This bracket carries the right drive wheel's gearmotor on an indoor waiter robot and lets the wheel rise and fall. From the floor under the robot's middle (x to its left, y rearward, z up, mm), the gearmotor's 60 square face is at x -175, y 0, z 75, with a 40 pilot and four M5 threads on a 49.5 square; its body runs inward. The bracket swings -5 to +4.5 degrees on a 10 pin at y -120, z 52, astride a bearing 62.4 wide centred on x -143.5, while a 34 spring presses on it at z 116 round a fixed 10 post at x -148, y 54. A plate at z 70 to 76 has slots 10 x 40 at the pin, centred on x -110.5 and -176.5, and wells at y -40 to 40, widening to -82 to 82 outboard of x -171. The floor pushes with up to 190 N upward and 120 N fore and aft at x -200; 200 are needed yearly.

The bracket must join a pin, a motor face and a spring seat that lie in three planes. One folded sheet does that: an inverted channel in 3 mm steel, laser cut, bent and painted.

Its two cheeks stand 63 mm apart, which leaves the bearing 0.6 mm of play, and their 10 mm pivot holes are reamed in line after bending. The inner cheek stops at y -45, ahead of the motor's body. The outer one widens to 66 mm as the motor plate, with a 40.3 mm pilot hole and four 5.5 mm holes.

Between pin and motor the outer cheek's lower edge rises to z 90, to stay above the fixed plate when the wheel drops. This is the thin section. The peak thrust bends it with 120 N x 0.105 m = 13 N m, about 24 MPa with the top flange helping; the wheel's offset from the bearing adds twist to that.

The post passes a 13 x 23 mm slot. At that height the arm moves about 6 mm fore and aft, and the slot gives 6.5.

The model, in build123d:

```python
"""Swing arm right."""

from build123d import *

WHEEL_R = 75
GEARHEAD = 60
PILOT_D = 40
MOTOR_PITCH = 49.5
MOTOR_FACE_X = 175
SWING_T, SWING_IN_X, SWING_TOP, SWING_SILL, SWING_BACK, SWING_LEG = 3, 109, 116, 90, 76, 26
PIVOT_Y = -120
PIVOT_Z = 52
PIVOT_D = 10
SPRING_AT = (148, 54)
POST_SLOT = (23, 13)
FAR = 2000


def room(x=(-FAR, FAR), y=(-FAR, FAR), z=(-FAR, FAR)):
    """The block between trim planes."""
    (x0, x1), (y0, y1), (z0, z1) = sorted(x), sorted(y), sorted(z)
    return Solid.make_box(x1 - x0, y1 - y0, z1 - z0, Plane((x0, y0, z0)))


SIDES = (1, -1)  # the robot's left and right


def corners(width, depth, x=0, y=0):
    return [(x + a * width / 2, y + b * depth / 2) for a in SIDES for b in SIDES]


def holes(places, d):
    with Locations(*places):
        Circle(d / 2, mode=Mode.SUBTRACT)


def folded(plane, line, t):
    """The section of a sheet folded along its middle line, with an inside radius of one thickness."""
    with BuildSketch(plane) as section:
        with BuildLine():
            FilletPolyline(*line, radius=1.5 * t)
        trace(line_width=t)
    return section.sketch


SWING_LOW = PIVOT_Z - SWING_LEG / 2
SWING_LINE = ((MOTOR_FACE_X + SWING_T / 2, SWING_LOW), (MOTOR_FACE_X + SWING_T / 2, SWING_TOP - SWING_T / 2),
              (SWING_IN_X + SWING_T / 2, SWING_TOP - SWING_T / 2), (SWING_IN_X + SWING_T / 2, SWING_LOW))


def make_swing_arm_left():
    front, heel, half = PIVOT_Y - SWING_LEG / 2, PIVOT_Y + SWING_LEG / 2, GEARHEAD / 2 + SWING_T
    with BuildPart() as arm:
        extrude(folded(Plane.XZ, SWING_LINE, SWING_T), amount=-front, both=True)
        with BuildSketch(Plane.YZ) as side:
            Polygon((front, FAR), (front, SWING_LOW), (heel, SWING_LOW), (heel, SWING_SILL), (-half, SWING_SILL), (-half, WHEEL_R - half), (half, WHEEL_R - half),
                    (half, SWING_SILL - 5), (SWING_BACK, SWING_SILL + 9), (SWING_BACK, FAR), align=None)
            fillet(side.vertices().filter_by_position(Axis.Y, 0, SWING_TOP), 5)
            holes([(0, WHEEL_R)], PILOT_D + 0.3)
            holes(corners(MOTOR_PITCH, MOTOR_PITCH, 0, WHEEL_R), 5.5)
            holes([(PIVOT_Y, PIVOT_Z)], PIVOT_D)
        extrude(amount=FAR, both=True, mode=Mode.INTERSECT)
        add(room(x=(0, SWING_IN_X + 3 * SWING_T), y=(-GEARHEAD * 0.75, FAR)), mode=Mode.SUBTRACT)  # the inner cheek ends before the motor
        with BuildSketch():
            with Locations(SPRING_AT):
                SlotOverall(*POST_SLOT, rotation=90)
        extrude(amount=FAR, mode=Mode.SUBTRACT)
    return arm.part


part = make_swing_arm_left()

with BuildPart() as other:
    add(part)
    mirror(about=Plane.YZ, mode=Mode.REPLACE)

result = other.part
```
